Above each axle of a small desert rover, four uprights and two sloping braces end at the same height on each flank. One part ties them together.

- Measured along one line from the first upright: uprights at 0, 24, 88 and 112 mm; brace feet at 8 and 104 mm. All lie against the same face.
- Joints are kit friction pins: 4.75 mm shank, a central collar 5.7 mm across and 1.6 mm wide that sinks half into each part, and a lip 5.6 mm across, 7.2 mm from the joint face.
- The team clips its own parts on, so free 4.8 mm holes at 8 mm pitch are wanted all along.
- On a hard landing the braces spread and pull with about 170 N between their feet.
- Below the hole line only 4 mm is free.
- 0 to 50 °C, sun and sand. Six are needed, once.

The pull and the pin joints decide this part. All six joints fall on an 8 mm grid, so a straight bar with 15 holes serves both the frame and the kit.

The pin's lip sits 7.2 mm from the joint face, so the bar is 8 mm thick with a recess 6 mm across and 1 mm deep at each face. One recess takes half the collar, the other lets the lip spring open. Recessing both faces means the bar cannot be fitted the wrong way round.

With 4 mm free below the line, I make it 7.6 mm wide with round ends. At a hole about 20 mm² remains, so 170 N gives 8.5 MPa in straight tension. But the braces pull at one face, 4 mm off the bar's middle, which adds a moment of 680 N mm. The uprights' pins on either side of each foot, 24 mm apart, hold the bar flat and leave about two thirds of it, 450 N mm, in the bar. On a section modulus of 22 mm³ that is another 20 MPa, so the peak is about 29 MPa. Printed PA12 breaks at about 48 MPa at room temperature and loses strength toward 50 °C: the bar holds, but with little to spare in the heat.

Six pieces do not justify a mould. They are printed in PA12, and the holes that take pins are reamed to 4.8 mm, because the pins' shanks should have only 0.05 mm of play.

The part in FreeCAD (millimetres):

```python
"""Top beam."""

import FreeCAD as App
import Part
from FreeCAD import Vector

PITCH, BEAM_W, BEAM_T = 8, 7.6, 8
PIN_HOLE, PIN_RECESS, PIN_RECESS_DEPTH = 4.8, 6, 1  # the holes that take a pin or post are reamed
UPRIGHT_X = 56


def steps(first, last):
    """Hole positions along a beam."""
    return range(first, last + 1, PITCH)


def bar(a, b, thick=BEAM_T, width=BEAM_W):
    """A round-ended bar of beam section between two hole centres."""
    r, z = width / 2, -thick / 2
    outline = Part.Wire([
        Part.LineSegment(Vector(a, -r, z), Vector(b, -r, z)).toShape(),
        Part.Arc(Vector(b, -r, z), Vector(b + r, 0, z), Vector(b, r, z)).toShape(),
        Part.LineSegment(Vector(b, r, z), Vector(a, r, z)).toShape(),
        Part.Arc(Vector(a, r, z), Vector(a - r, 0, z), Vector(a, -r, z)).toShape(),
    ])
    return Part.Face(outline).extrude(Vector(0, 0, thick))


def pin_holes(spots):
    """Beam holes, recessed at both faces for a pin's collar and lip."""
    cutters = []
    for x in spots:
        cutters.append(Part.makeCylinder(PIN_HOLE / 2, BEAM_T, Vector(x, 0, -BEAM_T / 2)))
        for z in (-BEAM_T / 2, BEAM_T / 2 - PIN_RECESS_DEPTH):
            cutters.append(Part.makeCylinder(PIN_RECESS / 2, PIN_RECESS_DEPTH, Vector(x, 0, z)))
    return cutters


TOP_BEAM_HOLES = steps(0, 2 * UPRIGHT_X)


def straight_beam(spots):
    beam = bar(spots[0], spots[-1])
    for cutter in pin_holes(spots):
        beam = beam.cut(cutter)
    return beam.removeSplitter()


result = straight_beam(TOP_BEAM_HOLES)
Part.show(result)
```
